Please design the piece that joins a snake robot's last module to its tail cup. The robot rolls as a closed ring, so this joint sees 14 N m in any direction.

Origin: centre of the module's rear face, Z pointing away from it. The module has a socket 36.3 mm wide and 12.1 deep, with two key slots on the Y axis, 7.6 mm wide, 6.6 deep, out to radius 22.3. Four countersunk M3 × 12 screws come in radially at 45°, 6 mm deep in the socket. The cup, 98 mm across, sits at z 19. On radius 33 it has M3 clearance holes at 45°, a 4.4 mm hole at +X, and at −X a slot of that width along X. Keep a bay free for a later instrument, 50 mm across and 12 deep. Three a year.

The whole load passes through the neck, so I start there. A spigot of 36 mm with a 22 mm bore is 7 mm thick, enough to hold the screws' inserts. With their four holes taken off it still has about 3,270 mm³ of section modulus, so 14 N m gives about 4.3 MPa. It prints upright, which puts that stress across the layers, where PLA bears about 25. I print the whole piece solid.

The spigot is 11.5 mm long and the keys 7 × 6, so only the shoulder touches the module. The insert holes are drilled from that shoulder.

Behind it lies a 98 mm dish with a 5 mm floor and 3 mm wall. The floor is the critical section, as the neck tilts its middle. Taken as a plate hinged at the wall, at radius 46, it sees about 2.1 × 14,000 / (46 × 5²) = 26 MPa beside the neck. That runs along the layers, where PLA bears about 50, so the floor holds about twice the load. Six bosses on radius 33 are tied to the wall: four hold the cup's inserts, and two carry 4 mm pegs that place it. Inside them 57 mm stays free, 14 mm deep, for the instrument.

CAD program (CadQuery, mm):

```python
"""Tail base. The payload bay, on the last module's socket."""

import cadquery as cq

INSERT_D = 4
INSERT_HOLE = 8
LEAD_IN = 0.5
SPIGOT_D = 36
SPIGOT_L = 11.5
SPIGOT_BORE = 22
SOCKET_SCREW_DEPTH = 6
KEY_W = 7
KEY_L = 6
KEY_R = 22
KEY_CHAMFER = 1
PEG_D = 4
PEG_L = 2.2
FIN_ANGLES = (45, 135, 225, 315)
TAIL_R = 49
TAIL_SEAM = 19
TAIL_WALL = 3
TAIL_SCREW_R = 33
TAIL_FLOOR = 5


def turned(outline):
    """Revolves an outline of (r, z) about Z."""
    return cq.Workplane("XZ").polyline(outline).close().revolve(360, (0, 0, 0), (0, 1, 0))


def around(shape, degrees):
    return shape.rotate((0, 0, 0), (0, 0, 1), degrees)


def keys():
    """Two keys on the Y of the spigot. They let it fit only two ways round, half a turn apart, and find the screws their inserts."""
    inner, flank = SPIGOT_D / 2 - 1, KEY_W / 2
    outline = [(flank, 0), (flank, KEY_CHAMFER - KEY_L), (flank - KEY_CHAMFER, -KEY_L)]
    outline += [(-x, z) for x, z in reversed(outline)]
    key = cq.Workplane("XZ").workplane(offset=inner).polyline(outline).close().extrude(KEY_R - inner)
    return key.union(around(key, 180))


def spigot():
    """The male half of the module connector, facing back, with its keys and its four inserts' holes."""
    r, bore = SPIGOT_D / 2, SPIGOT_BORE / 2
    body = turned([(bore, 0), (r, 0), (r, 1 - SPIGOT_L), (r - 1, -SPIGOT_L), (bore, -SPIGOT_L)]).union(keys())
    hole = cq.Workplane("YZ", origin=(0, 0, -SOCKET_SCREW_DEPTH)).circle(INSERT_D / 2).extrude(r + 1)
    for a in FIN_ANGLES:
        body = body.cut(around(hole, a))
    return body


base = turned([(0, 0), (TAIL_R - 2, 0), (TAIL_R, 2), (TAIL_R, TAIL_SEAM - 0.4), (TAIL_R - 0.4, TAIL_SEAM), (TAIL_R - TAIL_WALL, TAIL_SEAM),
               (TAIL_R - TAIL_WALL, TAIL_FLOOR), (0, TAIL_FLOOR)])
base = base.union(spigot())

# Bosses for the cup's screws and for the two pegs that place it
seam = cq.Workplane("XY", origin=(0, 0, TAIL_SEAM))
rib_l = TAIL_R - TAIL_SCREW_R - 1
boss = (
    seam.center(TAIL_SCREW_R, 0).circle(4.5).extrude(TAIL_WALL - TAIL_SEAM)
    .union(seam.center(TAIL_SCREW_R + rib_l / 2, 0).rect(rib_l, TAIL_WALL).extrude(TAIL_WALL - TAIL_SEAM))
)
for a in (*FIN_ANGLES, 0, 180):
    base = base.union(around(boss, a))

pegs = seam.pushPoints([(TAIL_SCREW_R, 0), (-TAIL_SCREW_R, 0)]).circle(PEG_D / 2).extrude(PEG_L)
base = base.union(pegs).faces(">Z").edges().chamfer(LEAD_IN)

inserts = seam.polarArray(TAIL_SCREW_R, 45, 360, 4).circle(INSERT_D / 2).extrude(-INSERT_HOLE)
result = base.cut(inserts)
```
